A removable mesh basket sits in this well inside a pool cleaner. Water comes up through the well's floor and leaves to a pump behind it. Positions are x from the centre plane, y rearward, z up from the pool floor.

- The basket is 174 x 122 mm at z 21.5 and 194 x 146 mm at z 171, centred at y 12. Its flange is seated at z 168.
- The inlet is 128 x 32 mm, centred at y 27. A chassis collar ends at z 19.5, and the basket's skirt laps a spigot up to z 48.
- The upper shell stands on the rim at z 168, with screw bosses at (±75, -83), (±41, 137) and (±83, 137).
- Two lid arms, 24 mm wide at x ±62, turn about y 148, z 179 and dip to z 142.5. They stop on pins at y 127, z 186.9. Their room must be shut off from the pump. Their screws, at x ±54.6 and ±69.4, y 106.5, are driven from below, through 6 mm holes that are plugged afterwards.
- The pump's duct, up to 78 mm across, stands behind the rear wall about x 0, y 140, from z 134 to 162.
- Flow is up to 13 m³/h; no finger may pass to the pump.
- Chlorinated water; 200,000 a year.

The well is a deep wet tub with many openings, out of the sun, so it is injection moulded in ABS with 3 mm walls. Its inside tapers from 204 x 169 mm at the top to 192 x 150 mm below, which suits both the basket and the mould. The ledge at the rim takes the basket's flange, and suction draws it down there. That ledge has to be its only seat: on a floor level with its underside, at z 21.5, a basket moulded a few tenths too deep would stand on the floor, and unfiltered water would slip under its flange to the pump. So the tub's floor lies 1 mm lower, at z 20.5. It is 2 mm thick there, since its own underside, at z 18.5, clears the chassis' ribs by only 0.5 mm. Close round the inlet spigot, under the basket's raised mouth, the floor keeps z 21.5, because the collar's rebate reaches up to z 19.5 there.

Slots about 6 mm wide stop fingers. Eighteen in the rear wall and nine in each side give some 16,000 mm², four times the inlet, so they hardly throttle the flow. Three slides form them.

The inlet spigot rises to z 48 with a chamfered top for the basket's skirt, and a rebate below takes the chassis collar.

Each lid arm dips into a closed pocket behind the tub, so the pump draws hardly any unfiltered water past the hinge; only a 2 mm drain stays open in each. Two cheeks, 2.8 mm thick, carry the hinge pin and the stop pin. The holes in the pockets' floors let a driver reach the arms' screws, and plugs then close them.

CAD program (CadQuery, mm):

```python
"""Filter well."""

import math
import cadquery as cq

SIDES = (-1, 1)  # left, right
WALL = 3  # of the well
DRAFT = math.tan(math.radians(0.7))
LEAST_DRAFT = 0.0095
GROOVED = 0.01
RUN = 0.25
BIG_CLEAR = 3.9
CHASSIS_WALL = 3
BELLY_Z = 12
FLOOR_Z = BELLY_Z + CHASSIS_WALL
INLET_X, INLET_Y, COLLAR_Z, MOUTH_Z = 64, (11, 43), 19.5, 48
HINGE = (148, 179)
HINGE_PIN_D = 4
ARM_X = 62
ARM_W = 24
ARM_SCREWS = [(s * 7.4, -41.5) for s in SIDES]
ARM_POCKET_Y, ARM_POCKET_Z, PLUG_D = (99.5, 154.6), (139.5, 141.5), 6  # the pockets shut the arms off from the pump; plugs close the driver's holes in their floors
STOP = (127, 186.9)  # the pins that the open arms lie against
WELL_Z, WELL_FILLET, LEDGE = (21.5, 168), 16, 2  # the basket's flange lies on a ledge at the well's top
FLOOR_SUNK = 1  # the floor lies this far under the basket, which so seats on its flange alone
WELL_LOW, WELL_HIGH = [(96, -60, 22), (96, 90, 22)], [(104, -74, 22), (104, 99, 22)]
BULGE_X, BULGE = 24, 5  # the rear wall steps forward in front of the duct
WELL_SCREWS = [(s * x, y) for s in SIDES for x, y in ((75, -83), (ARM_X - 21, 137), (ARM_X + 21, 137))]
SLOT_W, SLOT_LOW = 6, 25
REAR_SLOTS, REAR_SLOT_Z = [s * x for s in SIDES for x in (4.3, 12.9, *(32 + 8.6 * k for k in range(7)))], 112
SIDE_SLOTS, SIDE_SLOT_Z = [-22 + 10 * k for k in range(9)], 88

XY, YZ = cq.Plane.named("XY"), cq.Plane.named("YZ")
REARWARD = cq.Plane((0, 0, 0), (-1, 0, 0), (0, 1, 0))  # heights along +y; its x is the product's -x, its y the product's z


def outline(corners, z, grow=0.0, on=XY):
    """A closed wire through corners (x, y, radius) at the height z, grown outward."""
    points = [cq.Vector(x, y, 0) for x, y, _ in corners]
    hand = math.copysign(1, sum(a.cross(b).z for a, b in zip(points, points[1:] + points[:1])))
    turns = []
    for k, (_, _, radius) in enumerate(corners):
        a, b = (points[k] - points[k - 1]).normalized(), (points[(k + 1) % len(points)] - points[k]).normalized()
        half = hand * math.atan2(a.cross(b).z, a.dot(b)) / 2
        out = cq.Vector(a.y + b.y, -a.x - b.x, 0).normalized() * hand
        tip = points[k] + out * (grow / math.cos(half))
        r = max(radius + grow * math.copysign(1, half), 0.2) if radius else 0
        reach = r * abs(math.tan(half))
        turns.append((tip - a * reach, tip - out * math.copysign(r / math.cos(half) - r, half), tip + b * reach, r))
    edges = []
    for (start, middle, end, r), following in zip(turns, turns[1:] + turns[:1]):
        if r:
            edges.append(cq.Edge.makeThreePointArc(start, middle, end))
        edges.append(cq.Edge.makeLine(end, following[0]))
    return cq.Wire.assembleEdges(edges).moved(cq.Location(on) * cq.Location((0, 0, z)))


def both(half):
    """The right half of a plan, front to rear, with its mirror image."""
    return [*half, *((-x, y, r) for x, y, r in half[::-1])]


def rect(x0, x1, y0, y1, r=0):
    return [(x0, y0, r), (x1, y0, r), (x1, y1, r), (x0, y1, r)]


def stack(*levels, on=XY):
    """A solid with straight sides through levels (corners, height, grow)."""
    return cq.Solid.makeLoft([outline(corners, z, grow, on) for corners, z, grow in levels], True)


def prism(corners, z0, z1, grow=0.0, on=XY):
    return cq.Solid.extrudeLinear(outline(corners, z0, grow, on), [], on.zDir * (z1 - z0))


def drafted(corners, narrow, wide, grow=0.0, draft=DRAFT, on=XY):
    """Of the given size at the height narrow, and wider by the draft toward the height wide."""
    return stack((corners, narrow, grow), (corners, wide, grow + draft * abs(wide - narrow)), on=on)


def paired(*shapes):
    return [*shapes, *(shape.mirror("YZ") for shape in shapes)]


def group(*shapes):
    """Several solids on one workplane."""
    return cq.Workplane("XY").newObject(list(shapes))


def collar_plan():
    y = WELL_HIGH[1][1]
    return both([*WELL_HIGH, (BULGE_X + 2, y, 3.5), (BULGE_X - 3, y - BULGE, 3.5)])


def bulge_plan(y):
    return both([(BULGE_X - 3, y - BULGE, 3.5), (BULGE_X + 12, y + 10, 0)])


def well_body(grow):
    """The room in the well, or that grown by a wall."""
    low, high = WELL_Z
    body = stack((both(WELL_LOW), low - (grow or FLOOR_SUNK), grow), (both(WELL_HIGH), high, grow - LEDGE))
    bulge = stack((bulge_plan(WELL_LOW[1][1] + 1.5), 10, -grow), (bulge_plan(WELL_HIGH[1][1] - LEDGE), high, -grow))
    return cq.Workplane(obj=body).edges("<Z").fillet(WELL_FILLET + grow).cut(group(bulge))


def inlet_plan():
    return rect(-INLET_X, INLET_X, *INLET_Y, 8)


def well_mouth(grow, low=10, lead=0):
    """The inlet's spigot, or its bore; lead is the chamfer at its top."""
    levels = [(low, 0), (MOUTH_Z - 2 * lead, 0), (MOUTH_Z, lead)] if lead else [(low, 0), (MOUTH_Z, 0)]
    return stack(*((inlet_plan(), z, grow - less + 0.03 * (WELL_Z[0] - z)) for z, less in levels))


def arm_pocket(grow):
    """The room in which the right hinge arm swings, or that grown by a wall."""
    plan = rect(ARM_X - ARM_W / 2 - 0.5, ARM_X + ARM_W / 2 + 0.5, *ARM_POCKET_Y)
    return drafted(plan, WELL_Z[1], ARM_POCKET_Z[0 if grow else 1], grow, -LEAST_DRAFT)


def arm_screws():
    return [(s * ARM_X + x, HINGE[0] + y) for s in SIDES for x, y in ARM_SCREWS]


top, (y, z), (stop_y, stop_z) = WELL_Z[1], HINGE, STOP
wall = WELL_HIGH[1][1] + WALL

# the rim on which the shell stands, its ears, and the pockets of the hinge arms
rim = prism(collar_plan(), top - 3, top, WALL + 1.5)
ears = [prism(rect(x - 5, x + 5, v - 4.6, v + 12, 4), top - 3, top) for x, v in WELL_SCREWS if v < 0]
arm_rim = prism(rect(ARM_X - 25.4, ARM_X + 25.4, wall - 12, ARM_POCKET_Y[1] + 3.4, 3), top - 3, top)
well = well_body(WALL).union(group(rim, *ears)).union(group(*paired(arm_rim, arm_pocket(2.2))))

# the cheeks between which the hinge arms turn
side = prism(
    [
        (y + 5, top, 0),
        (y + 4.3, z + 4.3, 4.2),
        (stop_y + 7, z + 4.3, 0),
        (stop_y + 4.8, stop_z + 5, 4),
        (stop_y - 4.8, stop_z + 5, 4),
        (wall + 8, top, 0),
    ],
    -200,
    200,
    on=YZ,
)
for x in (ARM_X + s * (ARM_W / 2 + 1.9) for s in SIDES):
    plan = rect(x - 1.4, x + 1.4, 80, 170)
    well = well.union(group(*paired(stack((plan, top, 0), (plan, 194, -0.3)).intersect(side))))

well = well.cut(group(well_body(0).val(), *paired(arm_pocket(0))))

# for the driver; drains
pocket_floor = cq.Workplane("XY", origin=(0, 0, ARM_POCKET_Z[0]))
floor_t = ARM_POCKET_Z[1] - ARM_POCKET_Z[0]
well = well.cut(pocket_floor.pushPoints(arm_screws()).circle(PLUG_D / 2).extrude(floor_t))
well = well.cut(pocket_floor.pushPoints([(s * ARM_X, y) for s in SIDES]).circle(1).extrude(floor_t))

# round the spigot the floor keeps its full height, over the collar's rebate
well = well.union(group(prism(inlet_plan(), WELL_Z[0] - FLOOR_SUNK - 0.5, WELL_Z[0], WALL + 2)))
well = well.union(group(well_mouth(WALL, low=WELL_Z[0] - 1, lead=1)))
# the chassis' collar stands in this rebate
well = well.cut(group(well_mouth(0), prism(inlet_plan(), FLOOR_Z, COLLAR_Z, WALL + 0.4)))

rear_slots = [
    drafted(rect(x - SLOT_W / 2, x + SLOT_W / 2, SLOT_LOW, REAR_SLOT_Z, 2.5), 65, 110, -0.3, 0.01, REARWARD)
    for x in REAR_SLOTS
]
side_slots = [
    drafted(rect(v - SLOT_W / 2, v + SLOT_W / 2, SLOT_LOW, SIDE_SLOT_Z, 2.5), 75, 110, -0.2, 0.01, YZ)
    for v in SIDE_SLOTS
]
well = well.cut(group(*rear_slots)).cut(group(*paired(*side_slots)))

for s in SIDES:
    cheeks = cq.Workplane("YZ", origin=(s * 65 - 25, 0, 0))
    well = well.cut(cheeks.moveTo(*HINGE).circle((HINGE_PIN_D + RUN) / 2).extrude(50))
    well = well.cut(cheeks.moveTo(*STOP).circle((HINGE_PIN_D - GROOVED) / 2).extrude(50))
well = well.cut(cq.Workplane("XY", origin=(0, 0, top - 4)).pushPoints(WELL_SCREWS).circle(BIG_CLEAR / 2).extrude(5))

result = well
```
